Between a cold plate and a heat sink, damp room air would condense on two Peltier modules; this part fills the space round them. The plate is 104 x 69 mm with 3 mm corners, and positions count from its centre. The modules are 40 mm square and 3.8 mm thick, at x ±21.75, and set the gap. Four M3 clamp screws pass at (±21.75, ±26). Each module has 1.8 mm leads on its front edge, which must bend sideways within the gap; two of them leave the front at x -31. The plate runs from below 10 °C to 100 °C. The part is squeezed once at assembly and then stays still. 3,000 a year are needed.

It has to press on both faces without holding them off the modules, so it is soft closed-cell foam. The foam is silicone, which keeps its spring at 100 °C; polyethylene or neoprene would take a set there and stop sealing. At 6 mm free thickness it is squeezed by 37% to 3.8 mm.

All its features are outlines, which makes it a single cut with a steel-rule die. The outside follows the plate. One window takes both modules with 0.15 mm of play at the ends. Its rear corners also place them during assembly: each module is pushed into its own, as no foam stops it inward or to the front. Two separate windows would leave a web of only about 3 mm between them, and no way across for the leads.

The window runs 9 mm further to the front, where the leads bend. The two front clamp screws pass through this room too, so only the rear two need 3.2 mm holes. More than 5 mm of foam remains in front. A 3.6 mm notch at x -31 lets two leads out side by side, and is closed with sealant.

The model, in FreeCAD:

```python
"""Foam seal."""

import FreeCAD as App
import Part
from FreeCAD import Vector


def grid(x, y):
    return [(i * x, j * y) for i in (-1, 1) for j in (-1, 1)]


FIN_PITCH = 4.35
PELTIER_S = 40
PELTIER_X = 5 * FIN_PITCH
FOAM_T, FOAM_WINDOW, LEAD_ROOM = 6, PELTIER_S + 0.3, 9  # squeezed by 37% and drawn at its free thickness
PLATE = (104, 69, 3)
CLAMP_HOLES = grid(PELTIER_X, 26)
CUTOUT_X = -31
POWER_WIRE = 1.8


def foam_block(width, depth, radius, y=0):
    """Block of the foam's thickness with rounded corners, centred on (0, y)."""
    block = Part.makeBox(width, depth, FOAM_T, Vector(-width / 2, y - depth / 2, 0))
    corners = [e for e in block.Edges if e.BoundBox.ZLength > FOAM_T / 2]
    return block.makeFillet(radius, corners)


seal = foam_block(*PLATE)

# both modules, and room in front for their leads
window = foam_block(2 * PELTIER_X + FOAM_WINDOW, FOAM_WINDOW + LEAD_ROOM, 0.5, -LEAD_ROOM / 2)

# two leads leave here, bedded in sealant
cutout = Part.makeBox(2 * POWER_WIRE, 2 * LEAD_ROOM, FOAM_T,
                      Vector(CUTOUT_X - POWER_WIRE, -PLATE[1] / 2 - LEAD_ROOM, 0))

holes = [Part.makeCylinder(1.6, FOAM_T, Vector(x, y, 0)) for x, y in CLAMP_HOLES]

seal = seal.cut(window).cut(cutout)
for hole in holes:
    seal = seal.cut(hole)

result = seal.removeSplitter()
Part.show(result)
```
